Under a drone's wing, each servo sits in a bay that has to be closed against the airstream, yet opened for service.

Datum: the servo's shaft, x aft, y along the shaft.
- The opening in the 0.6 mm wing skin runs from x = −17 to 44 mm and from y = −38 to 14 mm.
- Seats for 2.2 mm tapping screws stand in its corners, 3.75 mm in from both edges, level with the skin's inner face.
- The servo's arm comes out at y = 0 with a 5 mm wide fork on its end. In its travel the fork reaches 14.2 mm ahead of the shaft. The fork's pin is 6 mm long and stands out 0.5 mm on each side. At the aft end of the travel the fork, its shank and its lock nut lie level with the skin, up to 33 mm aft of the shaft. From there a 2 mm rod runs aft past the bay, and passes its rear edge at least 1 mm below the skin.
- The part goes on last, from below, with the rod in place.
- Sun and rain; 240 a year.

The part only has to fill a hole in a skin 0.6 mm thick, so I cut it from 0.6 mm ABS sheet, which lies flush and stands rain. It is laser-cut flat and painted.

The outline is 60.5 x 51.5 mm, 0.25 mm smaller than the opening on every side, with 1 mm corners. Four 2.4 mm holes take the 2.2 mm screws.

The slot is the real decision. It is 6.5 mm wide, 0.75 mm a side more than the fork but only 0.25 mm a side more than the fork's pin. The screw holes let the cover shift by 0.1 mm, which still leaves the pin 0.15 mm. It starts 14.5 mm ahead of the shaft, just beyond the fork's foremost reach. Toward the rear it runs out through the edge. The rod passes about 1 mm below that edge and would not rub on a closed slot, but only an open one lets the cover go on over the fitted rod. That leaves a bridge of 2.25 mm at the front to join the two halves, which is enough because each half has two screws of its own.

The part in FreeCAD (millimetres):

```python
"""Servo cover."""

import FreeCAD as App
import Part
from FreeCAD import Vector

SKIN = 0.6
BAY_X = (-17, 44)
BAY_Y = (-38, 14)
BAY_TAB = 7.5
CLEVIS_W = 5
BAY_SCREWS = [(x + i * BAY_TAB / 2, y + j * BAY_TAB / 2) for x, i in zip(BAY_X, (1, -1)) for y, j in zip(BAY_Y, (1, -1))]

plate = Part.makeBox(
    BAY_X[1] - BAY_X[0] - 0.5,
    BAY_Y[1] - BAY_Y[0] - 0.5,
    SKIN,
    Vector(BAY_X[0] + 0.25, BAY_Y[0] + 0.25, 0),
)
plate = plate.makeFillet(1, [e for e in plate.Edges if e.BoundBox.ZLength > SKIN / 2])

slot_w = CLEVIS_W + 1.5
cuts = [Part.makeBox(100, slot_w, SKIN + 2, Vector(BAY_X[0] + 2.5, -slot_w / 2, -1))]
for x, y in BAY_SCREWS:
    cuts.append(Part.makeCylinder(2.4 / 2, SKIN + 2, Vector(x, y, -1)))

result = plate.cut(cuts)
Part.show(result)
```
